The core of a servo motor's rotor is stacked from one sheet, in two packs of 27 mm each, and 2.16 million sheets are used a year. The shaft's seat is 48.05 mm across, with a keyway 6 mm wide whose floor lies 21.5 mm from the axis. Outside, each pack carries eight arc magnets, curved to a 42 mm radius and 41° wide, glued on at 45° spacing. The stator has twelve slots, and the two rows of magnets must be offset so that the motor doesn't cog. The packs are warmed and shrunk on, pass up to 28.7 N m to the shaft, and turn at up to 3,000 r/min with little clearance around the magnets.

Eight poles and twelve slots cog 24 times a turn, once every 15°. Two rows offset by half of that, 7.5°, work against each other. To get the offset from a single tool, the key sits 3.75° off a pole. The second pack is simply turned over, and its poles land 3.75° to the other side.

The sheet is M400-50A, 0.5 mm thick. A compound die cuts bore and rim in one stroke, so they run true to each other, which matters with so little room round the magnets.

The bore of 48 mm grips the shaft by 0.05 mm, and that grip carries the torque. The key, 5.94 mm wide, sets the angle and stays 0.3 mm off the keyway's floor.

Eight ridges, 2.6 mm wide and 1 mm high, stand on the 84 mm rim. The gaps between magnets are 4°, or 2.9 mm, so each ridge spaces its two neighbours while the glue cures.

CAD program (CadQuery, mm):

```python
"""Rotor lamination. The key lies half the skew off a pole, so a pack that is turned over gives the second row"""

import cadquery as cq

core_seat_d = 48
key_w, key_depth = 6, 2.5
sheet_t = 0.5
poles, core_d, skew = 8, 84, 7.5

# ridges that space the magnets
ridges = (
    cq.Workplane("XY")
    .polarArray(core_d / 2, 90 + skew / 2 + 180 / poles, 360, poles)
    .rect(2, 2.6)
    .extrude(sheet_t)
    .edges("|Z")
    .fillet(0.3)
)

key = (
    cq.Workplane("XY")
    .center(0, core_seat_d / 2)
    .rect(key_w - 0.06, 2 * key_depth - 0.6)
    .extrude(sheet_t)
    .edges("|Z")
    .fillet(0.5)
)

sheet = (
    cq.Workplane("XY")
    .circle(core_d / 2)
    .circle(core_seat_d / 2)
    .extrude(sheet_t)
    .union(ridges)
    .union(key)
)

result = sheet
```
